Each wing of our toy plane has a small motor slung beneath it, driving a propeller behind. One design of housing must serve both wings: 7,680 a year.

Measure x forward from the motor's rear face along the shaft. The wing's flat underside lies 4.3 mm above the shaft.
- Motor: 7 mm across, 20 long, shaft out at the rear, two leads at the front.
- Wing, 0.22 mm thick: a 3 mm hole at x = 10, a 3.8 x 3 mm slot at x = 38.2, and a lead hole at x = 25.5 whose grommet is 6 mm across and stands 0.7 below the skin.
- Signal light, visible from below: base 2.6 across and 1.6 high, dome 1.6 across and 2.4 long.

Thrust is 0.18 N forward; a blocked propeller twists the motor with 2 mN m. The housing stands in the airstream outdoors.

Thrust acts forward, so the motor is pushed in from behind until it meets a shoulder at x = 20; flight then presses it home.

The housing is moulded in PA6, which yields without cracking. The bore tapers from 7.35 to 7.1 mm for draft, too loose to grip a 7 mm can. Three crush ribs on a 6.8 mm circle do the gripping and absorb tolerance. Against 2 mN m they hold 2 / 3.5 = 0.6 N at the can's surface. The mould parts on the centre plane, with one slide for the bore and another from the wing side for the pocket.

That pocket, ahead of the shoulder, takes the leads, the grommet's lip and the light, which looks down through its own window. Two 2.8 mm pegs fit into the wing's hole and slot and set the shaft's direction while the glue cures.

The body is 9.5 mm wide and 40 long, and tapers forward into a snout. The can's last 2 mm stay bare at the rear.

The model, in build123d:

```python
"""Motor housing."""

import functools
import math
from build123d import *

MOTOR_DROP = 4.3
PEG_XS = (10, 38.2)
DRAFT = 2
SEAT_DRAFT = 0.6
BARREL_R, BARREL_START = 4.6, 2
BORE_DS, CRUSH_R, CRUSH_WIDTH, CRUSH_LEAD_IN = (7.35, 7.1), 3.4, 0.7, 2  # at mouth and shoulder; three crush ribs grip the 7 mm can
COWL_FACET, COWL_LIP = [(20.5, 1.4, 9.2), (35, 1.4, 4.5), (20.5, 4.6, 5.4)], [(36, 4.4), (16, 0)]  # x, y, depth; x, depth
SNOUT_ROWS = [(13, 4.3, 4, 4.4, 1, 8), (21, 4.3, 3.9, 4.4, 1, 7.8), (33, 4.2, 2.8, 2.8, 1.6, 4.2), (39, 3.4, 2.3, 1.9, 1.5, 2.9), (42, 1.7, 1.4, 0.6, 0.9, 1)]
RIDGE_ROWS = [(5, 8.6), (13, 9.6), (21, 9.6), (35.5, 4.9), (38.5, 2.6)]  # x, depth
RIDGE_HALF = 1.5
POCKET_ROWS = [(19.5, 3.2, 2.6, 5.2, 0.6, 7.2), (24, 3.4, 2.6, 4.5, 0.6, 6.9), (32, 3.3, 2, 2.4, 0.6, 3.4), (35.8, 2.6, 1.7, 2.2, 0.6, 2.4)]
LAMP_X, LAMP_SEAT, LAMP_BASE, LAMP_DOME = 33.5, 3.4, (2.6, 1.6), (1.6, 2.4)  # subminiature LED
PEG_D, PEG_HEIGHT = 2.8, 0.8
MOTOR_LENGTH = 20


def sin(degrees):
    return math.sin(math.radians(degrees))


def cos(degrees):
    return math.cos(math.radians(degrees))


def tan(degrees):
    return math.tan(math.radians(degrees))


def across(x, half):
    """A closed outline across x, from the (y, z) corners of its left half."""
    return Wire.make_polygon([(x, y, z) for y, z in half] + [(x, -y, z) for y, z in half[::-1] if y])


def facets(rows):
    return Solid.make_loft([across(x, [(belly, MOTOR_DROP - low), (shoulder, MOTOR_DROP - mid), (half, MOTOR_DROP)]) for x, half, shoulder, mid, belly, low in rows], ruled=True)


@functools.cache
def housing_skin():
    foot = BARREL_R / cos(DRAFT) + MOTOR_DROP * tan(DRAFT)
    with BuildPart() as skin:
        with BuildSketch(Plane.YZ.offset(BARREL_START)):
            with BuildLine():
                ends = [(s * BARREL_R * cos(DRAFT), -BARREL_R * sin(DRAFT)) for s in (1, -1)]
                Polyline(ends[0], (foot, MOTOR_DROP), (-foot, MOTOR_DROP), ends[1])
                ThreePointArc(ends[1], (0, -BARREL_R), ends[0])
            make_face()
        extrude(amount=COWL_LIP[0][0])
        for side in (1, -1):  # the cowl's two facets
            a, b, c = (Vector(x, side * y, MOTOR_DROP - depth) for x, y, depth in COWL_FACET)
            split(bisect_by=Plane(a, z_dir=(b - a).cross(c - a) * side), keep=Keep.TOP)
        (x0, deep), (x1, _) = COWL_LIP
        split(bisect_by=Plane((x1, 0, MOTOR_DROP), z_dir=(deep, 0, x0 - x1)), keep=Keep.BOTTOM)
        (x0, deep), (x1, shallow) = RIDGE_ROWS[2:4]
        split(bisect_by=Plane((x0, 0, MOTOR_DROP - deep + 0.3), z_dir=(deep - shallow, 0, x0 - x1)), keep=Keep.BOTTOM)
        add(facets(SNOUT_ROWS))
        add(Solid.make_loft([across(x, [(RIDGE_HALF, MOTOR_DROP - depth), (RIDGE_HALF + 0.1, MOTOR_DROP - depth + 2)]) for x, depth in RIDGE_ROWS], ruled=True))
        for side in (1, -1):  # draft on the base and the rear face
            split(bisect_by=Plane((0, 0, MOTOR_DROP - 0.005), z_dir=(0, side * tan(SEAT_DRAFT), 1)), keep=Keep.BOTTOM)
            split(bisect_by=Plane((BARREL_START + 0.01, 0, 0), z_dir=(-1, side * tan(DRAFT), 0)), keep=Keep.BOTTOM)
        for x in PEG_XS:
            with Locations((x, 0, MOTOR_DROP - 0.1)):
                Cone(PEG_D / 2, PEG_D / 2 - 0.1, PEG_HEIGHT, align=(Align.CENTER, Align.CENTER, Align.MIN))
    return skin.part


def housing_bore(reach=1):
    """Seat for the can: a drafted bore with three crush ribs, which start with a ramp."""
    mouth, shoulder = BORE_DS[0] / 2, BORE_DS[1] / 2
    with BuildPart() as bore:
        with BuildSketch():
            Polygon((BARREL_START - reach, 0), (MOTOR_LENGTH, 0), (MOTOR_LENGTH, shoulder), (BARREL_START, mouth), (BARREL_START - reach, mouth), align=None)
        revolve(axis=Axis.X)
        rows = [(BARREL_START + 0.5, mouth, CRUSH_WIDTH - 0.2), (BARREL_START + 0.5 + CRUSH_LEAD_IN, CRUSH_R, CRUSH_WIDTH - 0.2), (MOTOR_LENGTH, CRUSH_R, CRUSH_WIDTH)]
        crush = Solid.make_loft([across(x, [(wide / 2 + 0.2, -BARREL_R), (wide / 2, -r)]) for x, r, wide in rows], ruled=True)
        add([crush.rotate(Axis.X, angle) for angle in (0, 120, 240)], mode=Mode.SUBTRACT)
    return bore.part


def housing_pocket(above=0.5):
    """Room for the leads, and the light's seat and window."""
    with BuildPart() as pocket:
        add(facets(POCKET_ROWS))
        extrude(pocket.faces().filter_by(Plane.XY).group_by(Axis.Z)[-1], amount=above)
        with Locations((LAMP_X, 0, MOTOR_DROP)):
            Cone(LAMP_BASE[0] / 2 + 0.1, LAMP_BASE[0] / 2 + 0.2, LAMP_SEAT, align=(Align.CENTER, Align.CENTER, Align.MAX))
            Cone(LAMP_DOME[0] / 2 + 0.07, LAMP_DOME[0] / 2 + 0.17, 6, align=(Align.CENTER, Align.CENTER, Align.MAX))
    return pocket.part


with BuildPart() as housing:
    add(housing_skin())
    add([housing_bore(), housing_pocket()], mode=Mode.SUBTRACT)

result = housing.part
```
